The dump bed turns on two pins, and it swings through 65 degrees at every load. The pins are under water when the machine wades.

Datum: the outer face of the outer fork plate. Going inward, that plate fills 0 to 25 mm, the frame's boss 26 to 184 and the second fork plate 185 to 210. All bores are 60. In the boss, two bronze bushes carry the pin, at 26 to 66 and at 144 to 184.

A keeper plate 10 thick lies on the datum face. Its straight edge passes 22.5 from the pin's axis and must hold the pin lengthwise. The pin goes in from the outside.

With the hoist at full pressure, one pin takes 240 kN across. 20 a year.

Each fork plate takes 120 kN, centred 33.5 mm from the middle of the nearest bush. That bends the pin with 4.0 kN m, or 192 MPa at its 59.75 mm diameter. Strength alone would allow a plainer steel, but silt gets between pin and bush. So it is 42CrMo4, turned, induction hardened, ground and plated.

The 0.25 mm of play lets it slide through four bores in line. A long chamfer, 2 mm deep over 5 mm, finds the far ones.

The pin is 240 mm long and passes the inner fork plate by 6 mm. Just outside the datum face it has a groove, 10.5 mm wide and 44 mm in diameter, for the keeper. The groove lies beyond the loaded length, so it weakens nothing. The end outside it keeps the full diameter and needs no larger bar.

The part in CadQuery (millimetres):

```python
"""Hinge pin. The datum face is z = 0 and z points outward, so the brief's places inward are negative here."""

import cadquery as cq

PIN_D, PIN_PLAY, PIN_GROOVE, PIN_HEAD = 60, 0.25, (44, 10.5), 24
LUG_T = 25
RUNNER = (160, 220, 8)


def keeper_pin(grip):
    r, (groove, wide), tip = (PIN_D - PIN_PLAY) / 2, PIN_GROOVE, -grip - 6
    return (
        cq.Workplane("XZ")
        .polyline([(0, tip), (r - 2, tip), (r, tip + 5), (r, 0), (groove / 2, 0), (groove / 2, wide), (r, wide), (r, PIN_HEAD - 1), (r - 1, PIN_HEAD), (0, PIN_HEAD)])
        .close()
        .revolve(360, (0, 0), (0, 1))
    )


HINGE_GRIP = RUNNER[0] + 2 * LUG_T

result = keeper_pin(HINGE_GRIP)
```
